- Housing that carries a small lidar, head down, on the rear bumper of a self-driving charger.
- Datum: x from the frame's end, y from the middle, z from the floor; mm.
- The bumper face is flat at x = 122 from z = 165 to 225. Above that lies a sunk field with lamps and a camera, which must stay clear from z = 238 up.
- The bumper is 3 thick and has 4.5 holes for 4.2 × 16 tapping screws, driven from behind, at y = ±70, z = 212, and a 10 mm lead hole at y = 0.
- Lidar: 48 across, 29 high, 90 g. Its top sits at x = 149, z = 168, with M4 threads 9 deep at y = ±17 and its lead in the middle.
- A person may push on the nose with 100 N.
- Rain and road spray.
- 200 a year.

A hollow nose with four bosses and a hanging foot would need a mould with slides, which 200 a year would not repay. It is laser-sintered in PA12 and painted, with walls of 2.5.

- Its top at z = 228 stays 10 below the camera. The plan narrows from 224 at the bumper to 112 at the nose, 66 out, with rounded corners.
- The back is open, so powder comes out and the lead goes straight into the bumper. But the bumper is flat only up to z = 225. Above that its edge rounds off by 5, so the pod's top edge, 3 higher, stands 5 − √(5² − 3²) = 1 off it, and a dry joint would let rain in. The top and side edges are therefore bedded in sealant. The bottom edge is left dry, as the nose's floor falls toward it and drains there. Water that still gets into the foot would gather round the lidar's lead, so the foot's floor has a 4 mm drain hole at x = 130, y = 19, which clears the lidar by √(19² + 19²) − 24 − 2 = 0.9. The 12 mm lead hole is shut below by the lidar and would still hold 2.5 of water, so a collar 10 high stands on the floor round it. It is 15 across, which leaves 3 to each screw boss for water from the front of the foot to reach the drain.
- A 50 × 50 foot reaches down to z = 168 and puts the lidar below the nose.
- The lidar's screws drop in from above through 8 mm wells and seat 9 above the foot. An M4 × 16 then enters the lidar by 7 of its 9. The wells open to the sky, and rain would stand 47 deep on the screw heads, so each is closed by a ribbed push-in plug for an 8 mm bore once the lidar is on. A snap-in plug would find no edge to catch behind. The plug's head, at most 2 high, stays 8 below the camera.
- Blocks 18 deep at the bumper holes take the tapping screws. A 100 N push down at the tip pulls each with about 100 × 66 / 27 / 2 = 120 N. A push up is worse, as the flat ends 13 above the screws: 100 × 66 / 13 / 2 = 250 N. Over 13 of thread, π × 4.2 × 13 = 170 mm², that is 1.5 MPa of shear, which PA12 bears easily. The top wall alone would not bear the push up. In front of blocks that hung from it only, it would have to bend with 100 × 48 / 2 = 2400 N mm. Even over a strip 40 wide that is 6 × 2400 / (40 × 2.5²) = 58 MPa, and PA12 breaks at about 48. So the blocks run on down into the nose's floor. Top and floor, 37 apart, then take it as a push and a pull of 2400 / 37 = 65 N, which is under 3 MPa over a block's width of 10.

The model, in OpenSCAD:

```openscad
// Lidar pod. Nose on the rear bumper; the low lidar hangs from its foot.

$fn = 96;
eps = 0.01;

FASCIA_X = 122;
POD_X = 188;
POD_Z = [198, 228];
POD_LIDAR_X = 149;
POD_HALF_W = [112, 56];  // at the bumper, at the nose
POD_R = 14;
FOOT_Z = POD_Z[0] - 30;

POD_SCREWS = [[-70, 212], [70, 212]];
SMALL_LIDAR_SCREWS = [[-17, 0], [17, 0]];
PRINT_WALL = 2.5;
COLLAR_H = PRINT_WALL + 10;  // the collar round the lead hole, from the foot's underside

spots = [for (s = SMALL_LIDAR_SCREWS) [POD_LIDAR_X + s[1], s[0]]];

// Underside of the sloping floor
function floor_z(x) = POD_Z[0] + 0.2 * (x - POD_X);

// An outline in x and z, extruded w wide about y = 0
module side_profile(points, w) {
    rotate([90, 0, 0])
        linear_extrude(w, center = true)
            polygon(points);
}

// The tapering nose; its sides run on behind the bumper face
module plan(inset) {
    run = 40;
    back_w = POD_HALF_W[0]
        + run * (POD_HALF_W[0] - POD_HALF_W[1]) / (POD_X - FASCIA_X);
    offset(r = POD_R - inset)
        offset(delta = -POD_R)
            polygon([
                [FASCIA_X - run, -back_w],
                [POD_X, -POD_HALF_W[1]],
                [POD_X, POD_HALF_W[1]],
                [FASCIA_X - run, back_w]
            ]);
}

module pod_body(inset, back = FASCIA_X) {
    intersection() {
        translate([0, 0, FOOT_Z])
            linear_extrude(POD_Z[1] - FOOT_Z + 1)
                plan(inset);
        side_profile([
            [back, floor_z(back) + inset],
            [POD_X + 1, floor_z(POD_X + 1) + inset],
            [POD_X + 1, POD_Z[1] - inset],
            [back, POD_Z[1] - inset]
        ], 300);
    }
    // Foot
    translate([POD_LIDAR_X, 0, FOOT_Z + inset])
        linear_extrude(34 - inset)
            offset(r = 4 - inset)
                square(50 - 2 * 4, center = true);
}

difference() {
    union() {
        difference() {
            pod_body(0);
            // open at the back, where its top and side edges are bedded in sealant
            pod_body(PRINT_WALL, FASCIA_X - 1);
        }

        for (p = spots)
            translate([p[0], p[1], FOOT_Z])
                cylinder(d = 13, h = POD_Z[1] - FOOT_Z);
        translate([POD_LIDAR_X, 0, FOOT_Z])
            cylinder(d = 15, h = COLLAR_H);

        // the blocks join the top to the floor
        for (s = POD_SCREWS)
            translate([0, s[0], 0])
                side_profile([
                    [FASCIA_X, floor_z(FASCIA_X) + 1],  // within the sloping floor, at the bumper
                    [FASCIA_X + 18, floor_z(FASCIA_X + 18) + 1],
                    [FASCIA_X + 18, POD_Z[1] - 1],
                    [FASCIA_X, POD_Z[1] - 1]
                ], 10);
    }

    for (p = spots) translate([p[0], p[1], FOOT_Z]) {
        translate([0, 0, -eps])
            cylinder(d = 4.5, h = 70);
        // each well is closed by a ribbed plug
        translate([0, 0, 9])
            cylinder(d = 8, h = 70);
    }

    translate([POD_LIDAR_X, 0, FOOT_Z - eps])
        cylinder(d = 12, h = COLLAR_H + 2 * eps);

    // drain, just clear of the lidar
    translate([POD_LIDAR_X - 19, 19, FOOT_Z - eps])
        cylinder(d = 4, h = PRINT_WALL + 2 * eps);

    for (s = POD_SCREWS)
        translate([FASCIA_X - eps, s[0], s[1]])
            rotate([0, 90, 0])
                cylinder(d = 3.4, h = 15 + eps);
}
```
